Base of a plasma chamber for 200 mm wafers, 24 a year. Origin: chamber axis, top face; x points away from the robot.

- Above: 1 Torr, oxygen and CF4 radicals. Below: atmosphere.
- Chamber body: 330 wide, front at x = −160, rear R165; O-ring 285 × 3.5; M6 at (−140, ±95), (−60, ±150), R156 at ±20° and ±62°; 8 mm dowels at (−100, ±142).
- Quartz window from below: liner 168.8 across, stack 13.5 high including a 0.5 cushion, plus 0.15 play; O-ring 151 × 3; 144 clear.
- On R88.5 below: window clamp, six M3 from 45°; lamp house, three M4 from 15°.
- Baffle above: three M4, R90, from 60°.
- Ports on R120: pump 35 at −90° (M5, 66 × 22); lift 10 at 90° (M5, 56 apart); gauge 16 at 180° (four M4, R20).
- Legs: M8 at (−135, ±135), (80, ±108).
- Door bracket, side y = 165: M5 at x = −140, −115.

One plate carries window, ports, legs and body, so all their positions come from the same piece. It is 20 mm 6061-T6, milled from both sides and tapped in its edge. Hard anodising protects it from the radicals.

The window's recess is 169 mm across and 13.65 mm deep, which leaves a 6.35 mm web above it. Atmosphere presses the window up with 0.101 × π/4 × 151² = 1.8 kN. The shear in the web is 1800/(π × 169 × 6.35) = 0.5 MPa.

The window's seal groove is cut 1.75 mm into the seat. With the 0.5 mm cushion its ring has 2.25 mm under vacuum, a squeeze of 25%.

Holes that go right through for the body's screws lie outside the large O-ring. The rear legs stand at R134, inside it, so their holes stop after 16 mm and leave 4 mm of metal. The port, clamp and baffle threads are blind too.

CAD program (CadQuery, mm):

```python
"""Chamber plate."""

from math import cos, radians, sin
import cadquery as cq

CLEARANCE = {2.5: 2.9, 3: 3.4, 4: 4.5, 5: 5.5, 6: 6.6, 8: 9}
COARSE = {2.5: 0.45, 3: 0.5, 4: 0.7, 5: 0.8, 6: 1, 8: 1.25, 16: 2}
GROOVE_DEPTH, GROOVE_WIDTH = 0.75, 1.3  # of the O-ring's cord
PRESS = 0.03
PLATE_T = 20
BODY_R = 165
BODY_FRONT = -160
PORT_R = 120
WINDOW_T = 12
WINDOW_CLEAR = 144
WINDOW_RECESS = 169
LINER_LIP = 1
CUSHION_T = 0.5
WINDOW_PLAY = 0.15
WINDOW_CLAMP_T = 6
WINDOW_STACK = CUSHION_T + WINDOW_PLAY + WINDOW_T + LINER_LIP
HOUSE_R = 93
HOUSE_FLANGE = 16
BAFFLE_Z = 12
DOWEL = (8, 24)
DOOR_T = 12
DOOR_ARM_T = 14
DOOR_FLOAT = 1
CRANK = 20
BODY_RING = (285, 3.5)
WINDOW_RING = (151, 3)
KF = {16: (30, 17.2, 20, 16), 40: (55, 41.2, 40, 36)}  # KF flange: outside, recess, tube, bore


def grid(dx, dy, x=0, y=0):
    return sorted({(x + i * dx / 2, y + j * dy / 2) for i in (-1, 1) for j in (-1, 1)})


def polar(r, angle):
    return r * cos(radians(angle)), r * sin(radians(angle))


def circle_of(r, count, start=0):
    return [polar(r, start + 360 * k / count) for k in range(count)]


def bore(d, z0, z1, at=((0, 0),), center=(0, 0)):
    """Round cutters from z0 to z1, at points about the center."""
    return cq.Workplane("XY", origin=(*center, z0)).pushPoints(at).circle(d / 2).extrude(z1 - z0)


def tap_depth(d, length):
    """Tapped holes go four pitches deeper than the screws' tips."""
    return length + 4 * COARSE[d]


def groove(ring, z, way):
    """The face groove of an O-ring (bore, cord), sunk from z, up (1) or down (-1)."""
    inside, outside, deep = ring[0] / 2, ring[0] / 2 + ring[1] * GROOVE_WIDTH, ring[1] * GROOVE_DEPTH
    return cq.Workplane("XY", origin=(0, 0, z)).circle(outside).circle(inside).extrude(way * deep)


EXHAUST_PORT, LIFT_PORT, GAUGE_PORT = (polar(PORT_R, a) for a in (-90, 90, 180))
WINDOW_SEAT = WINDOW_STACK - PLATE_T
WINDOW_SEAL = WINDOW_SEAT - CUSHION_T
LEGS, DOWELS = [*grid(0, 270, -135), *grid(0, 216, 80)], grid(0, 284, -100)  # the lamp house comes out between the far legs
LIFT_POSTS = grid(56, 0)
DOOR_BACK = DOOR_ARM_T / 2 + DOOR_FLOAT
HINGE_X = BODY_FRONT - DOOR_T - DOOR_BACK
BODY_SCREWS = [*grid(0, 190, -140), *grid(0, 300, -60), *[polar(156, a) for a in (-62, -20, 20, 62)]]

# Screws into the underside: diameter, length, z of the head's seat, points, center
HOUSE_SCREWS = (4, 30, -PLATE_T - WINDOW_CLAMP_T - HOUSE_FLANGE, circle_of(HOUSE_R - 4.5, 3, 15), (0, 0))
WINDOW_CLAMP_SCREWS = (3, 12, -PLATE_T - WINDOW_CLAMP_T, circle_of(HOUSE_R - 4.5, 6, 45), (0, 0))
EXHAUST_SCREWS = (5, 20, -PLATE_T - 10, grid(66, 22), EXHAUST_PORT)
GAUGE_SCREWS = (4, 16, -PLATE_T - 8, circle_of(20, 4, 45), GAUGE_PORT)
LIFT_STUDS = (5, 16, -PLATE_T - 8, LIFT_POSTS, LIFT_PORT)

# Outline
plate = (
    cq.Workplane("XY", origin=(0, 0, -PLATE_T))
    .moveTo(0, BODY_R)
    .lineTo(BODY_FRONT, BODY_R)
    .lineTo(BODY_FRONT, -BODY_R)
    .lineTo(0, -BODY_R)
    .threePointArc((BODY_R, 0), (0, BODY_R))
    .close()
    .extrude(PLATE_T)
    .edges("|Z and <X")
    .fillet(3)
)

# Window and O-ring grooves
plate = (
    plate.cut(bore(WINDOW_CLEAR, -PLATE_T, 0))
    .cut(bore(WINDOW_RECESS, -PLATE_T, WINDOW_SEAT))
    .cut(groove(WINDOW_RING, WINDOW_SEAL, 1))
    .cut(groove(BODY_RING, 0, -1))
)

# Ports
for port, d in ((EXHAUST_PORT, 35), (LIFT_PORT, 10), (GAUGE_PORT, KF[16][3])):
    plate = plate.cut(bore(d, -PLATE_T, 0, center=port))

# Tapped holes in the underside
for d, length, seat, points, center in (EXHAUST_SCREWS, LIFT_STUDS, GAUGE_SCREWS, HOUSE_SCREWS, WINDOW_CLAMP_SCREWS):
    plate = plate.cut(bore(d, seat, seat + tap_depth(d, length), points, center))

# Baffle screws, from above
plate = plate.cut(bore(4, BAFFLE_Z, BAFFLE_Z - tap_depth(4, 16), circle_of(90, 3, 60)))

# Door bracket screws, from the side y = 165
plate = plate.cut(
    cq.Workplane("XZ", origin=(HINGE_X + CRANK, BODY_R + 6, -PLATE_T / 2))
    .pushPoints([(20, 0), (45, 0)])
    .circle(5 / 2)
    .extrude(tap_depth(5, 16))
)

# Leg studs, body screws and dowels
plate = (
    plate.cut(bore(8, -PLATE_T, -PLATE_T + 1.5 * 8 + 4, LEGS))
    .cut(bore(CLEARANCE[6], -PLATE_T, 0, BODY_SCREWS))
    .cut(bore(DOWEL[0] - PRESS, -PLATE_T, 0, DOWELS))
)

result = plate
```
